- Right half of a hand-tilted camera housing on a small drone. The left half closes it at x = 0, with 1.4 mm holes, 2.5 deep, at y 0, z ±9.8.
- Datum: centre of the tilt axis; x to the right, y along the level lens, z up.
- Room in the body: a sphere of radius 13.3, open ahead of the lens; flat at x 8.5 except between the ribs.
- Body bearing: bore 5.25 from x 9.2 outward. A silicone washer 7.8 x 5.1 x 1.5 is squeezed to 1.2 in front of it and gives the friction.
- Two fixed arc ribs in the body, 1.6 wide at radius 7.3, start at x 8.5. They are centred 65° and 190° up from y, each 35° long plus round ends, and must stop the tilt at level and 45° down.
- Camera module: 8.6 square, y 0.5 to 6, with a 7 mm barrel to y 12.6. Its 6 mm flat cable leaves down and back at 225°.
- Finger loads only. 50,000 a year.

A ball keeps the same gap to the body at every tilt, so the outside is a sphere of radius 12.5, cut flat at x 8 where the washer bears. It is moulded in ABS. The hollow, the half bore for the lens and the half slot for the cable all open at the joint, so the mould pulls straight along x.

The trunnion is 5 mm across and 4 mm long, which puts 2.8 mm of it in the bearing. It is cored to 2.8 mm so that it doesn't sink. The nest's floor behind it is cored too: solid from x 4.35 to 8, it would be 3.65 mm of ABS, three times the 1.2 mm wall, and would sink under the washer. The core comes from the joint side and stops at x 6.8, which leaves 1.2 mm. Two ribs 0.7 mm thick stand on that floor up to x 4.35, for the module to rest on. A lug at radius 7.3, 150° up from the lens, runs between the two arc ribs and sets both ends of the tilt.

A nest round the module leaves 0.04 to 0.11 mm a side, and the lens bore is 7.15 mm. The cable slot is 7 x 1 mm over both halves. Two 1.3 mm pins with chamfered ends line up the halves for gluing.

The model, in CadQuery:

```python
"""Camera right."""

import math
import cadquery as cq

WALL = 1.2
DRAFT = 0.6
CAMERA_R = 12.5
CAMERA_HALF = 8
CAMERA_RING = 9.6
TRUNNION_D, LEAD_AT, FLEX_SLOT = 5, 225, (7, 1)  # the slot passes a flat cable 6 wide
STOP_R = 7.3
STOP_W = 1.6
LUG_AT = 150
LUG_SPAN = 20


def polar(r, angle):
    return r * math.cos(math.radians(angle)), r * math.sin(math.radians(angle))


def lean(length, angle=DRAFT):
    return length * math.tan(math.radians(angle))


def block(y0, y1, z0, z1, start, end, draft=DRAFT):
    """The rectangle at x = start, drawn along x to end and narrowing by the draft."""
    middle = ((y0 + y1) / 2, (z0 + z1) / 2)
    by = 2 * lean(abs(end - start), draft)
    return (
        cq.Workplane("YZ", origin=(start, 0, 0))
        .moveTo(*middle)
        .rect(y1 - y0, z1 - z0)
        .workplane(offset=end - start)
        .moveTo(*middle)
        .rect(y1 - y0 - by, z1 - z0 - by)
        .loft(ruled=True)
    )


def pin(d, start, end, at=(0, 0), draft=DRAFT):
    """A round boss or core pin along x, d across at start and narrowing by the draft toward end."""
    length = abs(end - start)
    cone = cq.Solid.makeCone(
        d / 2, d / 2 - lean(length, draft), length, cq.Vector(start, *at), cq.Vector(end - start, 0, 0)
    )
    return cq.Workplane(obj=cone)


def dowel(d, start, end, at=(0, 0), draft=1, lead=0.3):
    """A locating pin with a chamfered end."""
    return pin(d, start, end, at, draft).edges(">X" if end > start else "<X").chamfer(lead)


def arc_slot(plane, r, angle, span, w):
    """The outline of an arc with round ends, w to each side of the radius r."""
    a, b, cap = angle - span / 2, angle + span / 2, math.degrees(w / r)
    return (
        plane.moveTo(*polar(r + w, a))
        .threePointArc(polar(r + w, angle), polar(r + w, b))
        .threePointArc(polar(r, b + cap), polar(r - w, b))
        .threePointArc(polar(r - w, angle), polar(r - w, a))
        .threePointArc(polar(r, a - cap), polar(r + w, a))
        .close()
    )


def vent(r, angle, span, width, start, end, draft):
    """A solid arc with round ends, about the x axis; here the lug that stops the tilt."""
    base = arc_slot(cq.Workplane("YZ", origin=(start, 0, 0)), r, angle, span, width / 2)
    top = base.workplane(offset=end - start)
    return arc_slot(top, r, angle, span, width / 2 - lean(end - start, draft)).loft(ruled=True)


def ball(r):
    """The camera's ball; the lens looks along y."""
    return cq.Workplane(cq.Plane((0, 0, 0), (0, -1, 1), (1, 0, 0))).sphere(r)


def slab(height):
    """The space between the parting plane and the flat side."""
    return cq.Workplane("XY").box(height, 30, 30, centered=(False, True, True))


def camera_openings():
    lens = cq.Workplane("XZ").workplane(offset=-5).circle(7.15 / 2).extrude(-10)
    start, end = FLEX_SLOT[0] / 2, -1
    by = 2 * lean(start - end)
    inner = cq.Sketch().rect(5, FLEX_SLOT[1]).vertices().fillet(0.3)
    outer = cq.Sketch().rect(5 + by, FLEX_SLOT[1] + by).vertices().fillet(0.3)
    flex = (
        cq.Workplane("YZ", origin=(start, 11.5, 0))
        .placeSketch(inner, outer.moved(cq.Location(cq.Vector(0, 0, end - start))))
        .loft(ruled=True)
        .rotate((0, 0, 0), (1, 0, 0), LEAD_AT)
    )
    return lens, flex


ring_r = CAMERA_RING / 2 + 0.4
ring_end = CAMERA_R + 0.6
ring = (
    cq.Workplane("XY")
    .polyline([(0, 10), (ring_r, 10), (ring_r - lean(ring_end - 10, 8), ring_end), (0, ring_end)])
    .close()
    .revolve(360, (0, 0, 0), (0, 1, 0))
)
half = ball(CAMERA_R).union(ring).intersect(slab(CAMERA_HALF))

nest = block(-0.7, 7.2, -5.5, 5.5, 0, CAMERA_HALF, -DRAFT)  # holds the camera module
studs = [(0, 9.8), (0, -9.8)]
cavity = ball(CAMERA_R - WALL).intersect(slab(CAMERA_HALF - WALL)).cut(nest)
for at in studs:
    cavity = cavity.cut(pin(3.4, 0, 8, at, -DRAFT))
half = half.cut(cavity)

pocket = block(0.4, 6.1, -4.42, 4.42, -1, CAMERA_HALF - WALL)
for z in (2.2, -2.2):  # ribs under the module; the floor round them is cored to the wall
    pocket = pocket.cut(block(0, 6.5, z - 0.35, z + 0.35, CAMERA_HALF - WALL + 0.1, 4.35))
half = half.cut(pocket).cut(block(-2, 1, -2, 2, -1, FLEX_SLOT[0] / 2))
for opening in camera_openings():
    half = half.cut(opening)

half = half.union(dowel(TRUNNION_D, CAMERA_HALF, CAMERA_HALF + 4, draft=DRAFT, lead=0.4))
half = half.union(vent(STOP_R, LUG_AT, LUG_SPAN, STOP_W, CAMERA_HALF, CAMERA_HALF + 2.5, DRAFT))
half = half.cut(pin(2.8, CAMERA_HALF + 5, CAMERA_HALF, draft=1))
for at in studs:
    half = half.union(dowel(1.3, 0, -2, at))

result = half
```
